The motor pod of a spraying drone is clamped on the end of a 35 mm arm tube, and this is the clamp's upper half. Taken from the tube's end inward, the lower half is 43 mm long and 55 mm wide, its flat face lies 0.5 mm below the tube's axis, and it has M3 threads 8 and 36 mm in, 23.5 mm to each side; the pod's shoulder stands right at the tube's end, up to 6 mm above the axis. The rotor lifts with 147 N at 62 mm beyond that end, spray and wash water reach the clamp, a dealer must be able to undo it, and the yearly need is 1,200.

Lift tips the pod about the tube's end and pulls on the cap. At the two inner screws, 36 mm in, that makes 147 N x 62 / 36 = 253 N, or 127 N each, which is little for M3.

Nothing in the shape changes along the tube, so the cap is sawn from a 6063-T6 extrusion and only drilled. It is cut 42 mm long, 1 mm short of the room, so it never jams against the shoulder.

The crown is 3 mm thick. The lugs are 6 mm thick and as wide as the lower half; their 3.4 mm holes stand far enough out for the screw heads to clear the crown. The underside lies 0.5 mm above the axis, so a 1 mm gap stays open and the screws squeeze the tube, not the lugs.

The model, in CadQuery:

```python
"""Clamp cap. The origin lies on the rotor's axis, level with the tube's axis; x runs outward along the arm, z up, and the tube ends at x = -62."""

import cadquery as cq

CLEAR = {3: 3.4, 4: 4.5, 5: 5.5}  # clearance holes, ISO 273
TUBE_D = 35
CLAMP_FROM = -105
CLAMP_TO = -62
CLAMP_D = 41
CLAMP_W = 55
CLAMP_GAP = 1
CAP_LUG = 6.5
CLAMP_SCREWS = [(x, y) for x in (-98, -70) for y in (-23.5, 23.5)]

length = CLAMP_TO - CLAMP_FROM - CLAMP_GAP
section = cq.Workplane("YZ", origin=(CLAMP_FROM, 0, 0))

lugs = section.rect(CLAMP_W, 2 * CAP_LUG).extrude(length).edges("|X").fillet(1)
cap = (
    section.circle(CLAMP_D / 2)
    .extrude(length)
    .union(lugs)
    .edges("|X")
    .filter(lambda e: abs(e.Center().y) < CLAMP_D / 2 and e.Center().z > 0)
    .fillet(1)
)

bore = section.circle(TUBE_D / 2).extrude(length)
lower_half = section.center(0, CLAMP_GAP / 2 - 15).rect(70, 30).extrude(length)
screw_holes = (
    cq.Workplane("XY")
    .pushPoints(CLAMP_SCREWS)
    .circle(CLEAR[3] / 2)
    .extrude(2 * CAP_LUG)
)

result = cap.cut(bore).cut(lower_half).cut(screw_holes)
```
